- A cradle that carries a 0.6 kg safety laser scanner and lets its scan plane be set level when the robot is built.
- Datum: floor under the robot's turning centre; X forward, Y across, Z up.
- Scanner: its back is at X 468, with four M4 threads 8 deep at Y ±28, Z 100 and 124. Two plugs of 12 diameter stand out backward at Y ±10, Z 112.
- Bracket: two upright cheeks with inner faces at Y ±77. M5 screws come through them from outside at X 440, Z 90 and 134; the bracket's own slots set the tilt.
- Still to be set here: height by 1 mm and roll by 1 degree, each way.
- The field reaches 2.7 m ahead, where 1 degree of tilt is 47 mm.
- Room behind is free back to X 390.
- 200 a year, indoors.

The bracket sets the tilt, which leaves height and roll for this piece. Both can come from the same four screws behind the scanner if their holes are upright slots.

The slots are 7.5 long and 4.5 wide. They give at least 1.5 mm up and down. For roll the width decides: 0.25 mm of side play at 12 mm from the middle is 1.2 degrees.

The body is a channel of 3 mm aluminium, laser-cut and folded twice. It is 153 wide, for the 154 between the cheeks, and 70 high to cover both pairs of M5 screws. The sides run 43 back from the scanner.

A width of 154 would leave no play: a holder folded a little wide, or a bracket folded a little narrow, would jam. 153 leaves 0.5 mm at each side, and the M5 screws draw the cheeks in onto it.

Those screws come from outside, where no hand reaches a loose nut, so clinch nuts are pressed into the sides. A slot of 40 × 20 in the middle passes both plugs with 4 mm round them.

The model, in CadQuery:

```python
"""Sensor holder. A cradle between the bracket's cheeks. Its slots set the scanner's height and roll."""

import cadquery as cq

sensor_bracket = (160, 296)
scanner_x, scan_z, sensor, scan_h = 508, 150, (80, 80, 86), 60  # the scanner's axis and plane, its size, the plane over its foot
sensor_base = 44
sensor_screws = (28, 12)
sensor_plug_y = 10
sensor_plug = (12, 14)
sensor_holder = (70, 43)
cheek_play = 0.5  # at each side, for the folding; the M5 screws take it up
tilt_x = 440
tilt_pitch = 44
height_slot = 7.5
plate = (450, 330, 3)
CLEAR = {3: 3.4, 4: 4.5, 5: 5.5, 6: 6.6, 8: 9}
CLINCH = {3: 4.2, 4: 5.4, 5: 6.4, 6: 8.7}
sensor_back = scanner_x - sensor[0] / 2
sensor_z = scan_z - scan_h
holder_z = sensor_z + sensor_base / 2


def corners(x, y):
    return [(i * x, j * y) for i in (-1, 1) for j in (-1, 1)]


tilt_zs = (holder_z - tilt_pitch / 2, holder_z + tilt_pitch / 2)
sensor_holes = [(y, sensor_base / 2 + z) for y, z in corners(*sensor_screws)]


def block(front, deep, wide, high, r):
    """A block on end, its two upright edges at +X rounded."""
    return (
        cq.Workplane("XY", origin=(front - deep / 2, 0, holder_z))
        .box(deep, wide, high)
        .edges("|Z and >X")
        .fillet(r)
    )


def channel(front, deep, wide, high):
    """A channel on end, open toward -X."""
    t = plate[2]
    return block(front, deep, wide, high, 2 * t).cut(block(front - t, deep, wide - 2 * t, high, t))


high, deep = sensor_holder
wide = sensor_bracket[0] - 2 * (plate[2] + cheek_play)

tilt_holes = (
    cq.Workplane("XZ")
    .pushPoints([(tilt_x, z) for z in tilt_zs])
    .circle(CLINCH[5] / 2)
    .extrude(wide, both=True)
)
screw_slots = (
    cq.Workplane("YZ", origin=(sensor_back, 0, 0))
    .pushPoints([(y, sensor_z + z) for y, z in sensor_holes])
    .slot2D(height_slot, CLEAR[4], 90)
    .extrude(-plate[2])
)
plug_slot = (
    cq.Workplane("YZ", origin=(sensor_back, 0, holder_z))
    .slot2D(2 * sensor_plug_y + sensor_plug[0] + 8, sensor_plug[0] + 8)
    .extrude(-plate[2])
)

holder = channel(sensor_back, deep, wide, high).cut(tilt_holes).cut(screw_slots).cut(plug_slot)

result = holder
```
